When a robot's shoulder overruns, a steel striker on the arm hits a fixed post on the base. Design the post.

Measured from the base's top face:
- The base is cast aluminium. It offers a bore 13 mm across and 28 mm deep, with an M5 thread below it.
- The striker is a 14 mm round pin. Its tip sweeps between 3 and 10 mm above the face.
- The arm's underside passes 16 mm above the face, and nothing may touch it.
- Worst hit: 23 kN sideways.
- A dealer must be able to change a bent post with a hexagon key, leaving the base in place.
- Two posts to a robot, 240 a year.

A 23 kN blow on a 13 mm pin calls for tempered alloy steel, so I turn the post from 42CrMo4 bar and drill it through for an M5 screw. It slides into the bore with 0.04 mm of play, so it comes out again once the screw is removed.

It is 35 mm long: 28 mm in the base and 7 mm above. The striker then meets it over about 4 mm, centred 5 mm above the face. Bending peaks inside the bore, at about 190 N m by estimate. On a section modulus of 207 mm³ that is 900 MPa, close to the yield of tempered bar, so a worst hit may bend it and jam it in the bore. With a plain 5.5 mm hole, a jammed post would give a hexagon key nothing to pull on, and the dealer couldn't change it. So its top 12 mm is bored 5.1 mm and tapped M6: the M5 screw still passes, and the thread ends 5 mm down the bore, short of the worst bending some 7 mm down.

With the arm swung aside and the M5 screw out, an M6 screw through a thick washer and a sleeve stood over the post draws it out. Each pull lifts it 6 mm, as the screw goes from 6 to 12 mm deep; 6 mm more of washers under the head give the next pull, and after two the bend is clear of the bore. The post goes in greased. In a worst hit the bore bears on it with about 36 kN on one side and 13 kN on the other. Even if all 49 kN stayed, at a friction of 0.2 it would take 10 kN to draw the post; a class 12.9 M6 screw pulls about 14 kN at 17 N m. An M5 head on top ends 12 mm up, 4 mm under the arm.

At the bore's mouth the pressure reaches about 320 MPa, which can dent cast aluminium; a crash test must show how much. A 0.5 mm chamfer leads the lower end in.

The model, in build123d:

```python
"""J1 stop post."""

import functools
from build123d import *

CLEAR = {2.5: 2.9, 3: 3.4, 4: 4.5, 5: 5.5, 6: 6.6, 8: 9}
PLAY = 0.04  # off the post's diameter
LEAD_IN = 0.5
J1_STOP_D = 13
J1_STOP_Z = (-28, 7)  # its lower and upper ends, from the base's top face
J1_STOP_PULL = (6, 12)  # M6 thread in its top, to draw out a jammed post: across, deep; bored 5.1, drawn at full diameter
ON_BASE = (Align.CENTER, Align.CENTER, Align.MIN)
CUT = Mode.SUBTRACT


def rod(d, z0, z1, at=((0, 0),), mode=Mode.ADD, plane=Plane.XY):
    with Locations(*[plane.location * Pos(p[0], p[1], z0) for p in at]):
        Cylinder(d / 2, z1 - z0, align=ON_BASE, mode=mode)


@functools.cache
def make_j1_stop():
    with BuildPart() as post:
        rod(J1_STOP_D - PLAY, *J1_STOP_Z)
        chamfer(post.edges().sort_by(Axis.Z)[0], LEAD_IN)
        rod(CLEAR[5], *J1_STOP_Z, mode=CUT)
        rod(J1_STOP_PULL[0], J1_STOP_Z[1] - J1_STOP_PULL[1], J1_STOP_Z[1], mode=CUT)
    return post.part


result = make_j1_stop()
```
